A bicycle robot of about 160 g is driven by this wheel, which sits directly on a servo's cross horn. The horn has a locating ring 6.6 mm across and four 1.6 x 5 mm tapping screws on a 6.8 mm radius, which stand 3.5 mm out of its face, and its centre screw has to be reached through the wheel. The tyre is a 50 x 4 mm rubber O-ring that must measure 60 mm across when fitted. The wheel carries 0.8 N and up to 0.14 N m, on smooth indoor floors; 200 a year.

For a tyre 60 mm across with a 4 mm cord, the ring's inside must stretch from 50 to 52 mm, or 4%, which is enough for it to hold itself. The disc is 52.6 mm across with a groove 2 mm wide and 0.7 mm deep. The round cord rests on both edges of the groove and clears its floor, so it centres itself.

I laser-cut the disc from 4 mm plywood and then groove the rim. The four screws bite 3.5 mm deep in 1.2 mm pilots, and at stall each carries 140/(4 × 6.8) = 5 N. A 6.8 mm hole in the middle fits the horn's ring and passes the centre screw.

Eight slanted slots, 12.7 x 4.7 mm, take out a fifth of the disc's area and make its turning easy to see. The spokes between them are still about 5 mm wide at the narrowest, and 3 mm of wood stays under the groove.

The model, in build123d:

```python
"""Rear wheel."""

from build123d import *

WHEEL_R = 30
PLY = 4  # set to the measured sheet: the groove stays in its middle
PLAY = 0.1  # a side, round the horn's ring
HORN_RING_D = 6.6
HORN_PILOT = 1.2
HUB_HOLE_D = HORN_RING_D + 2 * PLAY
DISC_R = 26.3
GROOVE_W, GROOVE_R = 2, 25.6  # the tyre sits on both edges, clear of the floor of the groove
SPOKE_SLOTS, SLOT_L, SLOT_W, SLOT_R = 8, 12.7, 4.7, 16.3
SLOT_START, SLOT_SLANT = 17, -19
WHEEL_SCREW_R = 6.8


def outline(corners):
    """A face in the open sketch through corners (x, y), or (x, y, radius) where they are rounded."""
    with BuildSketch() as face:
        with BuildLine():
            Polyline(*[c[:2] for c in corners], close=True)
        make_face()
        for x, y, r in (c for c in corners if len(c) == 3):
            fillet(face.vertices().sort_by_distance((x, y, 0))[0], r)
    add(face.sketch)


def turned(profile):
    """A solid of revolution about z through corners (r, z)."""
    with BuildPart() as part:
        with BuildSketch(Plane.XZ):
            outline(profile)
        revolve(axis=Axis.Z)
    return part.part


def wheel_blank(bore):
    """A slotted disc as the laser leaves it."""
    with BuildSketch() as sketch:
        Circle(DISC_R)
        with PolarLocations(SLOT_R, SPOKE_SLOTS, SLOT_START):
            SlotOverall(SLOT_L, SLOT_W, rotation=SLOT_SLANT, mode=Mode.SUBTRACT)
        Circle(bore / 2, mode=Mode.SUBTRACT)
    return sketch.sketch


def tyre_groove():
    low, high = (PLY - GROOVE_W) / 2, (PLY + GROOVE_W) / 2
    return turned([(GROOVE_R, low), (WHEEL_R, low), (WHEEL_R, high), (GROOVE_R, high)])


with BuildPart() as part:
    extrude(wheel_blank(HUB_HOLE_D), amount=PLY)
    add(tyre_groove(), mode=Mode.SUBTRACT)
    with PolarLocations(WHEEL_SCREW_R, 4):
        Hole(HORN_PILOT / 2)

result = part.part
```
